We need something to tie a terminal board to the front of each transformer coil, once near the top and once near the bottom.

Measure from the coil's axis, seen from the front. At its ends the coil has a collar of 191 x 269 mm, corner radius 54.5, set 0.5 mm inside the winding. The board is 18 mm thick, lies on the coil's front 135 mm out, and spans 1 to 41 mm right. An upright stick 8 mm wide and 10 thick stands on the same front, 33 mm left, and must be held too. The second coil is the mirror image.

Blocks press on the coil's end and must not touch your part. The board's first groove begins 8.8 mm from that end. Spacers lie flat against the coil's sides, so nothing may stand out there.

An electrician may pull a terminal forward with 150 N. Hot spots reach 220 °C. Four per transformer, 8,000 a year.

A lap of glass tape, drawn taut round the whole coil, holds board and stick without a hole in either. Glass keeps its strength at 220 °C, and the varnish later bonds the tape to what it crosses.

The tape is 7 mm wide, centred 5 mm from the coil's end. It starts 1.5 mm in, clear of the blocks, and stops at 8.5 mm, just before the board's first groove. The build is 0.5 mm, which fills the step in the collar and leaves the coil's sides flush for the spacers.

From the board, the tape falls back at about 42° on one side and 12° toward the stick on the other. If one band took the whole 150 N, its pull would be 150/(sin 42° + sin 12°) = 171 N. Over 7 x 0.5 mm that is 49 MPa, which is low for glass tape.

The same band, turned over, fits the mirrored coil.

The part in build123d (millimetres):

```python
"""Tap band. Drawn taut round the left coil's collar, its tap board and the upright stick beside it; on the right coil it lies the other way up.

The origin is on the coil's axis, at the middle of the tape's width, 5 mm from the coil's end; the front is toward -y."""

from math import acos, degrees
from build123d import *

BORE = (43, 62, 2)  # half width, half depth and corner radius of the tube's bore
TUBE_WALL, LAYERS, DUCT, BARRIER = 2, 10, 10, 1  # LAYERS: the build on either side of a winding's end duct
STICK_W = 8
LOOP_X = 33
TAP_BOARD_W = 40
TAP_BOARD = 18
BAND = 0.5
BAND_W = 7
LEG_PITCH = 206
TERMINAL_PITCH = 82
TAP_X = LEG_PITCH / 2 - TERMINAL_PITCH  # the board's middle, to the right of the coil's axis


def grown(outline, build, end_duct=0):
    """A coil outline after a further build all round and a duct at front and back."""
    half_w, half_d, radius = outline
    return half_w + build, half_d + build + end_duct, radius + build


SECONDARY_IN = grown(BORE, TUBE_WALL)
OUTER_SECONDARY_IN = grown(SECONDARY_IN, LAYERS, DUCT)
SECONDARY_OUT = grown(OUTER_SECONDARY_IN, LAYERS)
PRIMARY_IN = grown(SECONDARY_OUT, BARRIER + DUCT)
PRIMARY_OUT = grown(PRIMARY_IN, 2 * LAYERS, DUCT)

half_w, half_d, radius = grown(PRIMARY_OUT, -BAND)
corners = [Vector(-LOOP_X - STICK_W / 2, -PRIMARY_OUT[1] - DUCT), *(Vector(TAP_X + s * TAP_BOARD_W / 2, -PRIMARY_OUT[1] - TAP_BOARD) for s in (-1, 1))]
tangents = []
for s, corner in ((1, corners[-1]), (-1, corners[0])):
    centre = Vector(s * (half_w - radius), radius - half_d)
    reach = corner - centre
    tangents.append(centre + radius * reach.normalized().rotate(Axis.Z, s * degrees(acos(radius / reach.length))))
with BuildPart() as tape:
    with BuildSketch() as lap:
        RectangleRounded(2 * half_w, 2 * half_d, radius)
        Polygon(*corners, *tangents, align=None)
        held = lap.face()
        offset(amount=BAND)
        add(held, mode=Mode.SUBTRACT)
    extrude(amount=BAND_W / 2, both=True)

result = tape.part
```
